Above a steered wheel, six cables must cross over the tyre, three from each side with diameters of 10, 5 and 7 mm and of 8, 6 and 5 mm, and then rise together at the steering axis. They lie in a slot 30 mm wide in a turntable 14 mm thick, running from -112 to 88 mm along the wheel's axle direction; the 70 mm wide tyre turns 10 mm below the table's underside. A leg plate under the table, from 40 to 55 mm, has a notch 30 mm wide and 14 mm deep in line with the slot, and M5 threads wait in the table 45 mm either side of the axis. From above, a bearing hub reaches 3 mm down into the table's 70 mm bore round the axis. A carrier must hold the cables clear of tyre and steel edges, at 80 a year.

A trough hung in the slot carries the cables. Its floor is 6 mm below the table, which leaves 4 mm to the tyre, and it runs from -74 to 57 mm, well past the tyre on both sides.

Outside it is 29.4 mm wide, 0.3 mm clear of the slot on each side, and passes the leg's notch too. Walls of 2 mm leave 25.4 mm inside, where the wider group of three cables needs 22 mm. The walls end 10 mm above the table's underside, 1 mm short of the hub, and keep the cables off the slot's edges, and the floor's ends are bevelled by 1.5 mm.

Two wings, 6 mm thick, reach out to the screws. Four slots of 2.5 x 6 mm in the 3 mm floor take cable ties.

PETG is tough and doesn't cut cable jackets. Printing suits 80 a year without a mould, and the flat underside needs no supports.

The part in build123d (millimetres):

```python
"""Cable shoe. z = 0 is its own underside, 6 mm below the table's; x = y = 0 is the steering axis, and y runs along the axle."""

from build123d import *

CLEAR = {3: 3.4, 4: 4.5, 5: 5.5, 6: 6.6, 8: 9, 10: 11}  # ISO 273, medium
PLATE = 15
TABLE_LOW = 210
FACING = 1
TABLE_T = PLATE - FACING
TABLE_TOP = TABLE_LOW + TABLE_T
TABLE_SLOT = 30
SHOE_Y, SHOE_LOW, SHOE_FLOOR, SHOE_WALL, SHOE_SCREW_X = (-74, 57), 204, 3, 2, 45
UP = Vector(0, 0, 1)
STANDING, HANGING = (Align.CENTER, Align.CENTER, Align.MIN), (Align.CENTER, Align.CENTER, Align.MAX)


def on(face, *points):
    """Places at these points, on a face that looks the given way."""
    return [Location(Plane(p, z_dir=face)) for p in points]


def holes(places, d, depth):
    with Locations(*places):
        Cylinder(d / 2, depth, align=HANGING, mode=Mode.SUBTRACT)


def block(x, y, z, mode=Mode.ADD):
    """A box between two values on each axis."""
    with Locations((min(x), min(y), min(z))):
        Box(abs(x[1] - x[0]), abs(y[1] - y[0]), abs(z[1] - z[0]), align=Align.MIN, mode=mode)


SHOE_SCREWS = [(-SHOE_SCREW_X, 0), (SHOE_SCREW_X, 0)]
SHOE_OUT = TABLE_SLOT / 2 - 0.3
SHOE_IN = SHOE_OUT - SHOE_WALL

wing, top = TABLE_LOW - SHOE_LOW, TABLE_TOP - 4 - SHOE_LOW
with BuildPart() as p:
    with BuildSketch():
        SlotCenterToCenter(2 * SHOE_SCREW_X, 18)
    extrude(amount=wing)
    block((-SHOE_OUT, SHOE_OUT), SHOE_Y, (0, top))
    block((-SHOE_IN, SHOE_IN), SHOE_Y, (SHOE_FLOOR, top), Mode.SUBTRACT)
    chamfer(p.edges().filter_by(Axis.X).filter_by_position(Axis.Z, SHOE_FLOOR - 0.1, SHOE_FLOOR + 0.1), 1.5)
    with Locations(*[(s * (SHOE_IN - 1.25), y) for s in (-1, 1) for y in (SHOE_Y[0] + 12, SHOE_Y[1] - 10)]):
        Box(2.5, 6, SHOE_FLOOR, align=STANDING, mode=Mode.SUBTRACT)  # for cable ties
    holes(on(UP, *[(x, y, wing) for x, y in SHOE_SCREWS]), CLEAR[5], wing)

result = p.part
```
